A soft sealing band closes the 5 mm slot of an air cylinder from inside. It needs a core that stops it from stretching and from being blown out through the slot.

Zero is midway along the band and 28.8 mm below the middle of its underside, with x along the band and z toward the slot. The band's body is 7.9 mm wide and 2 mm thick, and the core's mid-plane lies 1.5 mm above the underside. The band is extruded round the core, bonded to it, and cut with it to 839 mm.

Air at 8 bar pushes it toward the slot, 4 N per mm of length, with short peaks of about three times that. As the piston passes, the band dips 6.8 mm and returns, bending to a radius of 50 mm at the core in both directions. It must last two million double strokes. Yearly need: 2,000.

Bending life sets the thickness. At a radius of 50 mm, a steel strip 0.1 mm thick sees 190,000 x 0.1 / (2 x 50) = 190 MPa, reversed at each pass. At 0.2 mm the stress would double, so I stay at 0.1 mm and take 301 spring steel, which is sold as precision strip in that gauge.

The slot sets the width. At 6 mm the strip overlaps the 5 mm opening by 0.5 mm on each side, so it cannot follow the soft material out. It still leaves 0.95 mm of band beyond each edge to cover the steel.

The section is a plain rectangle with no holes, since any hole would start a crack. The strip's edges are dressed for the same reason. It runs through the band's extrusion die from the coil, and both are cut to length together.

The model, in CadQuery:

```python
"""Band backing. The stainless strip round which the inner band is extruded. It keeps the band from stretching and from being blown through the slot.

x runs along the band and z toward the slot. The middle of the band's underside is at (0, 0, 28.8), the top of the cylinder's bore."""

import cadquery as cq

STROKE = 655
DEAD_LENGTH = 215
END_X = (STROKE + DEAD_LENGTH) / 2
BORE_H = 17.6
BORE_Z = 20
BORE_TOP = BORE_Z + BORE_H / 2
BACKING_W, BACKING_T, BACKING_H = 6, 0.1, 1.5  # stainless strip inside the band, wider than the slot; 190 MPa in the wave
CLAMP_U = 15
BAND_X = END_X - CLAMP_U - 0.5

backing = (
    cq.Workplane("XY")
    .box(2 * BAND_X, BACKING_W, BACKING_T)
    .translate((0, 0, BORE_TOP + BACKING_H))
)

result = backing
```
